- Closes an opening under a mobile robot, through which a motor is let down for repair.
- Datum: centre of the opening, on the floor's underside.
- Floor: 3 mm steel, with a 164 x 96 mm opening with R8 corners. M4 threads lie at x = ±92, y = ±44.
- The floor's underside is 35 mm above the ground. Everything below it must stay at least 25 mm above the ground, to pass floor joints.
- Load: its own weight, road dirt and a dropped tool.
- Wet patches and dust from below.
- 100 a year.

A flat plate screwed on from below is enough, because nothing rests on the hatch and the floor round the opening is flat. It is laser cut from 2 mm S235, with no bends, and painted all over, as bare steel would rust in the wet.

At 200 x 112 mm it overlaps the opening by 18 mm at the ends, where the threads are, and by 8 mm along the sides. That leaves 8 mm from each hole's centre to the end edge. The holes are 4.5 mm, so the four M4 screws find their threads while the plate is held up by hand.

Its underside is 33 mm above the ground. Button heads take another 2.2 mm, which leaves about 31 mm. The R8 corners leave no points for the hand that reaches under the robot, but the laser leaves sharp edges: they must be deburred all round before the plate is painted.

The part in build123d (millimetres):

```python
"""Floor hatch. The table motor is unplugged, unscrewed and let down through the opening that it shuts.

z = 0 is the hatch's underside; the datum, on the floor's underside, lies at z = 2.
"""

from build123d import *

HATCH_SIZE = (200, 112)
HATCH_HOLES = [(x, y) for x in (-92, 92) for y in (-44, 44)]
SKIN_T = 2
CLEAR = {3: 3.4, 4: 4.5, 5: 5.5, 6: 6.6, 8: 9}
HANGING = (Align.CENTER, Align.CENTER, Align.MAX)


def level(z):
    return Plane.XY.offset(z)


def holes(plane, points, d, depth):
    """Holes that start on the plane and go in against its normal."""
    with Locations(plane), Locations(*points):
        Cylinder(d / 2, depth, align=HANGING, mode=Mode.SUBTRACT)


with BuildPart() as hatch:
    with BuildSketch():
        RectangleRounded(*HATCH_SIZE, 8)
    extrude(amount=SKIN_T)
    holes(level(SKIN_T), HATCH_HOLES, CLEAR[4], SKIN_T)

result = hatch.part
```
